This lower housing of a robotic lawn mower carries all its drives and keeps hose water (IPX5) from the electronics. From the ground under the rear axle (y back, z up), a lid closes it at z 135 on a 3 mm cord. Two Ø42 gearmotors lie at z 95, with flanges at x ±120 screwed on a 43 mm square; a Ø68 cutter tube (the motor cup) with two 6 mm lugs slides 42 mm upright at y −155, inside a turning drum (the height cam) of 75.5 mm bore resting at z 107, which a leaf spring screwed on at z 114 holds at each of five steps. A Ø15 caster bush enters from below at y −310; a 96 × 70 × 24 mm battery sits at y 79, a 170 × 72 mm board at y −63, z 103. Shell feet screw on at x ±70, z 80, y 92 ± 11 and −277 ± 11, a charging socket at x ±43, y −336, z 109. A rubber bellows on the foot of the cutter tube's sleeve, a gasketed cover under the battery at z 74, O-rings under the drive flanges, and grommets round the charging wires (6 mm holes at x ±43, y −317) close the openings below the rim. Either wheel may carry 80 N; 30,000 a year.

One moulding in PP-GF30 can hold all these seats in line, and the glass keeps the long rim stiff. It parts on the rim. Two side slides form the motor collars and a front slide the socket's bosses.

Walls are 3 mm. The floor lies at z 88 and drops to z 64 only under the gearmotors, which leaves 7 mm below them. The rim is 5 mm thick, and its groove of 3.8 × 2.3 mm squeezes the cord by 0.7 mm, or 23%.

The cutter tube runs in a sleeve 72.5 mm long. Six lands, each 4 mm wide, guide it with 0.12 mm of clearance a side. They have no draft, so the tube fits alike at every height; the rest of the bore is drafted for release. Two slots from 6.5 mm wide take the lugs.

Screw bosses under the floor are blind, and the caster's tower is closed at the top, so neither lets water in.

The part in CadQuery (millimetres):

```python
"""Tub."""

import math
import cadquery as cq

PILOT = 2.8
PILOT_SMALL = 2.3
BOSS = 7.6
BOSS_SMALL = 6.4
DRAFT = 1.5
WHEEL_R = 95
FLANGE_X = 120
FLANGE_HOLES = 43
TUB = [(55, -328), (80, -300), (80, -232), (110, -205), (110, 48), (80, 64), (80, 130), (54, 130), (34, 124)]
TUB_CORNER, WALL, FLOOR_Z, RIM_Z, RIM_WIDTH, RIM_THICK, INSIDE_R = 14, 3, 88, 135, 4.5, 5, 1.5
GROOVE_WIDTH = 3.8
GROOVE_DEPTH = 2.3
SEAL_LINE = (RIM_WIDTH - WALL) / 2
LID_SCREWS = [(53, -336.5), (89, -246), (119, -190), (119, -118), (119, -46), (119, 36), (89, 117), (20, 132)]
DRIVE_BAY, DRIVE_FLOOR_Z = 33, 64
SIDE_GUARD = (-40, -130, 50)  # from y, to y, lower edge
BATTERY_Y = 79
BAY = (97, 71)
BAY_Z = 74
BAY_TOP = 104
BAY_SCREWS = [(57, 50), (57, 108)]
COVER_WALL = 2.6
COVER_RIM_Z = 79
HEEL_Y = 110
BATTERY_PLUG_Y = BATTERY_Y - 22
MAIN_Z = 103
MAIN_HOLES = (158, 46)
MAIN_HOLE_Y = -70
LEAD = 4
LEAD_CLIPS = [(88, -172, 110), (96, -120, 114), (-68, -200, 106), (-70, -165, 108)]
PORT_Z = 109
PORT_SCREW_X = 43
PORT_Y = -336
TERMINAL_THICK = 0.6
GROMMET = (PORT_SCREW_X, -317)
GROMMET_HOLE = 6
MOUNTS = [(108, 92), (108, -277)]
FOOT_Z = 77
FOOT_REACH = 38
FOOT_HOLES = 22
STEPS = 5
STEP_RISE = 10
STEP_ANGLE = 30
DIAL_SWING = STEP_ANGLE * (STEPS - 1) / 2
HEAD_SET = STEP_RISE * (STEPS - 1) / 2
CUT_Y = -155
CUP_R = 34
CUP_TOP = 145
CUP_LUG = 6
LAND_WIDTH, LAND_PLAY, LANDS = 4, 0.12, [30 + 60 * k for k in range(6)]  # the cup is a true cylinder, and runs on six parallel lands in the sleeve
SLEEVE_R, SLEEVE_FOOT, SLEEVE_TOP, POCKET_R, POCKET_Z, CUFF = 37.4, 91.5, 164, 50.5, 104, 6
SLEEVE_BORE, LEAD_FORK, LEAD_FORK_TOP = 69.8, [(149, 154), (168.5, 173.5)], 177  # the fork holds the cutter's leads between the sweeps of the two arms that turn the cam from above
CAM_FLANGE_R = 49
CAM_FLANGE = 3.5
CAM_Z, RAMP_Z = POCKET_Z + WALL, CUP_TOP - 7
DETENT_R = 45.5
DETENT_ARM = 32
DETENT_LIFT = 3.5
CASTER_Y = -310
BUSH_D = 15
BUSH_SCREW_X = 41
TOWER_TOP = 133


def both(half):
    """The left half's points and their mirror images, once round."""
    return [*half, *((-p[0], *p[1:]) for p in reversed(half) if p[0])]


def grid(width, length, y=0.0):
    return [(sx * width / 2, y + sy * length / 2) for sx, sy in ((1, -1), (1, 1), (-1, 1), (-1, -1))]


def polar(radius, angle):
    return radius * math.cos(math.radians(angle)), radius * math.sin(math.radians(angle))


def lean(height, angle=DRAFT):
    return abs(height) * math.tan(math.radians(angle))


def contour(points, radius=0.0, grow=0.0, z=0.0):
    """The anticlockwise polygon at height z with round corners, grown all round."""
    corners, arcs = [cq.Vector(*p, z) for p in points], []
    for a, b, c in zip([corners[-1], *corners], corners, [*corners[1:], corners[0]]):
        into, out = (b - a).normalized(), (c - b).normalized()
        n, m = cq.Vector(into.y, -into.x, 0), cq.Vector(out.y, -out.x, 0)
        mitre, turn = (n + m) * (1 / (1 + n.dot(m))), math.copysign(1, into.cross(out).z)
        r = max(radius + turn * grow, 0.4) * turn if radius else 0
        centre = b + mitre * (grow - r)
        arcs.append([centre + way * r for way in (n, mitre.normalized(), m)])
    edges = []
    for arc, following in zip(arcs, [*arcs[1:], arcs[0]]):
        if radius:
            edges.append(cq.Edge.makeThreePointArc(*arc))
        edges.append(cq.Edge.makeLine(arc[2], following[0]))
    return cq.Wire.assembleEdges(edges)


def block(points, radius, z0, z1, grow=0.0, draft=DRAFT):
    """A drafted extrusion that has the grown outline at z0 and narrows toward z1."""
    outlines = [contour(points, radius, grow, z0), contour(points, radius, grow - lean(z1 - z0, draft), z1)]
    return cq.Workplane(obj=cq.Solid.makeLoft(outlines, True))


def peg(d, z0, z1, draft=0.5):
    """A round boss or hole, d across at z0, that narrows toward z1."""
    return (
        cq.Workplane("XZ")
        .polyline([(0, z0), (d / 2, z0), (d / 2 - lean(z1 - z0, draft), z1), (0, z1)])
        .close()
        .revolve(360, (0, 0, 0), (0, 1, 0))
    )


def fin(a, b, thick, z0, z1, draft=0.5):
    """A rib from a to b, with its root at z0."""
    a, b = cq.Vector(*a), cq.Vector(*b)
    side = (b - a).normalized().cross(cq.Vector(0, 0, thick / 2))
    return block([(p.x, p.y) for p in (a + side, b + side, b - side, a - side)], 0, z0, z1, draft=draft)


def at(points, *shapes, planes=(cq.Plane.named("XY"),)):
    """All the shapes, at each of the points on each of the planes."""
    places = [cq.Location(plane) * cq.Location(cq.Vector(*p)) for plane in planes for p in points]
    return cq.Workplane("XY").newObject([shape.val().moved(place) for place in places for shape in shapes])


def tub_body(grow, floor):
    """The tub's drafted body with its drive bay, grown sideways, from a raised floor; the corners that are hollow in the tub are rounded."""
    top, low, deep = RIM_Z + (floor > 0), FLOOR_Z + floor, DRIVE_FLOOR_Z + floor
    main = block(both(TUB), TUB_CORNER, top, low, grow + lean(top - RIM_Z))
    bay = block(both(TUB), TUB_CORNER, low + WALL, deep, grow - lean(RIM_Z - low - WALL)).intersect(
        block(grid(260, 2 * DRIVE_BAY), 0, low + WALL, deep, grow + lean(WALL, 3), 3)
    )
    if floor:
        return main.faces("<Z").edges().fillet(INSIDE_R).union(bay.edges("not >Z").fillet(INSIDE_R))
    steps = cq.selectors.BoxSelector((-1, -DRIVE_BAY - 1, low - 0.1), (1, DRIVE_BAY + 1, low + 0.1))
    return main.union(bay).edges(steps).fillet(INSIDE_R)


def ear(x, y, z0, z1):
    """The lug for a lid screw, tied back to the rim."""
    screw, corners = cq.Vector(x, y), [cq.Vector(*p) for p in both(TUB)]
    feet = []
    for a, b in zip(corners, corners[1:] + corners[:1]):
        along = (screw - a).dot(b - a) / (b - a).Length ** 2
        feet.append(a + (b - a) * min(max(along, 0), 1))
    out = screw - min(feet, key=lambda p: (p - screw).Length)
    return (
        block([(-6.5, -5), (4.6, -5), (4.6, 5), (-6.5, 5)], 2, z0, z1)
        .rotate((0, 0, 0), (0, 0, 1), math.degrees(math.atan2(out.y, out.x)))
        .translate((x, y, 0))
    )


FORWARD = [cq.Plane.named("XZ")]  # x across, y up, z toward the nose
AXLES = [cq.Plane((0, 0, WHEEL_R), (0, 1, 0), (way, 0, 0)) for way in (1, -1)]  # z runs out along each axle
ORIGIN, CUTTER, CASTER = [(0, 0)], [(0, CUT_Y)], [(0, CASTER_Y)]
FOOT_SCREWS = both([(x - FOOT_REACH, y + way * FOOT_HOLES / 2) for x, y in MOUNTS for way in (1, -1)])
BUSH_SCREWS = both([(BUSH_SCREW_X, CASTER_Y + 14)])
MAIN_SCREWS = grid(*MAIN_HOLES, MAIN_HOLE_Y) + grid(0, MAIN_HOLES[1], MAIN_HOLE_Y)[:2]
DETENT_SCREW, DETENT_PEG = (DETENT_ARM, CUT_Y - DETENT_R), (DETENT_ARM + 8, CUT_Y - DETENT_R)
DETENT_Z = CAM_Z + CAM_FLANGE + DETENT_LIFT
CAM_STOP = DIAL_SWING + 6.7  # the stop ribs' angle to each side of the cam's tab

wall_x, front = TUB[3][0] - lean(RIM_Z - WHEEL_R), TUB[0][1]

tub = (
    tub_body(0, 0)
    .union(block(both(TUB), TUB_CORNER, RIM_Z, RIM_Z - RIM_THICK, RIM_WIDTH))
    .cut(tub_body(-WALL, WALL))
)
ears = [ear(x, y, RIM_Z, RIM_Z - WALL) for x, y in both(LID_SCREWS)]
tub = tub.union(at(ORIGIN, *ears).add(at(both(LID_SCREWS), peg(BOSS, RIM_Z, RIM_Z - 12))))
tub = tub.cut(at(both(LID_SCREWS), peg(PILOT, RIM_Z, RIM_Z - 11.2)))
groove = block(both(TUB), TUB_CORNER, RIM_Z, RIM_Z - GROOVE_DEPTH, SEAL_LINE + GROOVE_WIDTH / 2).cut(
    block(both(TUB), TUB_CORNER, RIM_Z, RIM_Z - GROOVE_DEPTH, SEAL_LINE - GROOVE_WIDTH / 2, -DRAFT)
)
tub = tub.cut(groove)

# collars and bosses for the wheel drives
flange_screws = grid(FLANGE_HOLES, FLANGE_HOLES)
tub = (
    tub.union(at(ORIGIN, peg(53.4, wall_x - 2, FLANGE_X, 0.7), planes=AXLES))
    .union(at(flange_screws, peg(9, wall_x - 2, FLANGE_X, 1), planes=AXLES))
    .cut(at(ORIGIN, peg(46.4, FLANGE_X, wall_x - 6, 1), planes=AXLES))
    .cut(at(flange_screws, peg(PILOT, FLANGE_X, FLANGE_X - 10.5), planes=AXLES))
)

# the wall comes down round the heel to the battery's cover
heel = [
    block(both(TUB), TUB_CORNER, FLOOR_Z, COVER_RIM_Z + 0.5, -lean(RIM_Z - FLOOR_Z) - inset, draft)
    for inset, draft in ((0, DRAFT), (COVER_WALL, -0.5))
]
tub = tub.union(heel[0].cut(heel[1]).intersect(block(grid(200, 60, HEEL_Y + 30), 0, FLOOR_Z, COVER_RIM_Z)))

# guards beside the cutter
guards = [
    fin((way * (wall_x - 2.2), SIDE_GUARD[0]), (way * (wall_x - 2.2), SIDE_GUARD[1]), WALL, FLOOR_Z + 1, SIDE_GUARD[2], 0.8)
    for way in (1, -1)
]
tub = tub.union(at(ORIGIN, *guards))

# stops of the cam; pocket for the bellows, wide enough for the assembly tool that pushes its cuff, with the clamping ring already on it, onto the sleeve; slotted sleeve with the lands that guide the motor cup
tub = (
    tub.union(at(CUTTER, peg(2 * (POCKET_R + WALL), FLOOR_Z + 1, CAM_Z, DRAFT)))
    .edges(cq.selectors.BoxSelector((-60, CUT_Y - 60, FLOOR_Z + WALL - 0.1), (60, CUT_Y + 60, FLOOR_Z + WALL + 0.1)))
    .fillet(INSIDE_R)
)
stops = [
    fin(polar(CAM_FLANGE_R + 1, 90 + way * CAM_STOP), polar(CAM_FLANGE_R + 9, 90 + way * CAM_STOP), WALL, FLOOR_Z + 1, DETENT_Z)
    for way in (1, -1)
]
tub = tub.union(at(CUTTER, *stops)).cut(at(CUTTER, peg(2 * POCKET_R, FLOOR_Z, POCKET_Z, DRAFT)))
sleeve = [
    peg(2 * SLEEVE_R, CAM_Z, SLEEVE_TOP),
    peg(2 * SLEEVE_R, POCKET_Z, POCKET_Z - CUFF),
    peg(2 * SLEEVE_R - 0.1, POCKET_Z - CUFF, POCKET_Z - CUFF - 3, 20),
    peg(2 * SLEEVE_R - 2, POCKET_Z - CUFF, SLEEVE_FOOT),
]
lands = [
    block(grid(2, LAND_WIDTH), 0, SLEEVE_FOOT - 1, SLEEVE_TOP + 1, draft=0)
    .translate((CUP_R + LAND_PLAY + 1, 0, 0))
    .rotate((0, 0, 0), (0, 0, 1), a)
    for a in LANDS
]
bore = (
    peg(SLEEVE_BORE, SLEEVE_TOP, SLEEVE_FOOT)
    .cut(at(ORIGIN, *lands))
    .union(peg(SLEEVE_BORE + 0.2, SLEEVE_TOP, SLEEVE_TOP - 3, 20))
)
slot = block(grid(90, CUP_LUG + 0.5), 0, RAMP_Z - HEAD_SET - 1, SLEEVE_TOP + 1, draft=-0.5)
tub = tub.union(at(CUTTER, *sleeve)).cut(at(CUTTER, bore)).cut(at(CUTTER, slot))
inner, outer = SLEEVE_BORE / 2 + 0.2, SLEEVE_R - 0.55
fork = [
    block([polar(inner, a), polar(outer, a), polar(outer, b), polar(inner, b)], 0, SLEEVE_TOP - 1, LEAD_FORK_TOP, draft=0.5)
    for a, b in LEAD_FORK
]
tub = tub.union(at(CUTTER, *fork))
tub = tub.union(
    at([DETENT_SCREW], peg(BOSS, FLOOR_Z + 1, DETENT_Z)).add(
        at([DETENT_PEG], peg(4.4, FLOOR_Z + 1, DETENT_Z), peg(2.4, DETENT_Z, DETENT_Z + 2))
    )
)
tub = tub.cut(at([DETENT_SCREW], peg(PILOT_SMALL, DETENT_Z, FLOOR_Z + WALL)))

# battery bay, open from below
bay = grid(*BAY, BATTERY_Y)
tub = (
    tub.union(
        at(
            ORIGIN,
            block(bay, 1, FLOOR_Z + 1, BAY_TOP + WALL, WALL, 0.8),
            block(bay, 1, FLOOR_Z + 1, BAY_Z, WALL + 0.3, 0.6),
        )
    )
    .cut(block(bay, 1, BAY_Z, BAY_TOP, 0.2, 0.6))
    .cut(block(grid(22, 14, BATTERY_PLUG_Y), 3, BAY_TOP + WALL + 1, BAY_TOP - 1))
)

# blind tower for the caster
tub = (
    tub.union(at(CASTER, peg(BUSH_D + 5.4, FLOOR_Z + 1, TOWER_TOP)))
    .edges(cq.selectors.BoxSelector((-11, CASTER_Y - 11, FLOOR_Z + WALL - 0.1), (11, CASTER_Y + 11, FLOOR_Z + WALL + 0.1)))
    .fillet(INSIDE_R)
    .cut(at(CASTER, peg(BUSH_D + 0.3, FLOOR_Z, TOWER_TOP - 2.2)))
)

# blind bosses under the floor: mount feet, battery cover, caster bush
for points, z in ((FOOT_SCREWS, FOOT_Z + WALL), (both(BAY_SCREWS), BAY_Z), (BUSH_SCREWS, FLOOR_Z)):
    bosses = [peg(BOSS, FLOOR_Z + 1, z + 13.5)]
    if z < FLOOR_Z:
        bosses.append(peg(BOSS, FLOOR_Z + 1, z))
    tub = tub.union(at(points, *bosses)).cut(at(points, peg(PILOT, z, z + 11.3)))

# posts of the main board, and floor ribs
tub = tub.union(at(MAIN_SCREWS, peg(BOSS_SMALL + 0.4, FLOOR_Z + 1, MAIN_Z)))
tub = tub.cut(at(MAIN_SCREWS, peg(PILOT_SMALL, MAIN_Z, FLOOR_Z + WALL)))
ribs = [((-107.5, -70), (107.5, -70)), ((-77.5, -224), (77.5, -224)), ((-77.5, -277), (77.5, -277))]
ribs += [((way * (POCKET_R + 1), CUT_Y), (way * 107.5, CUT_Y)) for way in (1, -1)]
ribs += [((0, CUT_Y - POCKET_R - 1), (0, CASTER_Y + 9))]
tub = tub.union(at(ORIGIN, *[fin(a, b, 2, FLOOR_Z + 1, FLOOR_Z + 10) for a, b in ribs]))

# forks that grip the leads along both walls
for x, y, z in LEAD_CLIPS:
    clip = fin((x - 5, y), (x + 5, y), 2.4, FLOOR_Z + 1, z + 5)
    tub = tub.union(clip.cut(fin((x, y - 3), (x, y + 3), LEAD - 0.2, z - LEAD / 2, z + 6, -0.5)))

# bosses of the charging socket on the front wall, and holes for its wires in the floor
port_screws = both([(PORT_SCREW_X, PORT_Z)])
tub = (
    tub.union(at(port_screws, peg(BOSS, -front - 2.5, -PORT_Y - TERMINAL_THICK, 1), planes=FORWARD))
    .cut(at(port_screws, peg(PILOT, -PORT_Y, -PORT_Y - 7.8), planes=FORWARD))
    .cut(at(both([GROMMET]), peg(GROMMET_HOLE, FLOOR_Z, FLOOR_Z + WALL, 0)))
)

result = tub
```
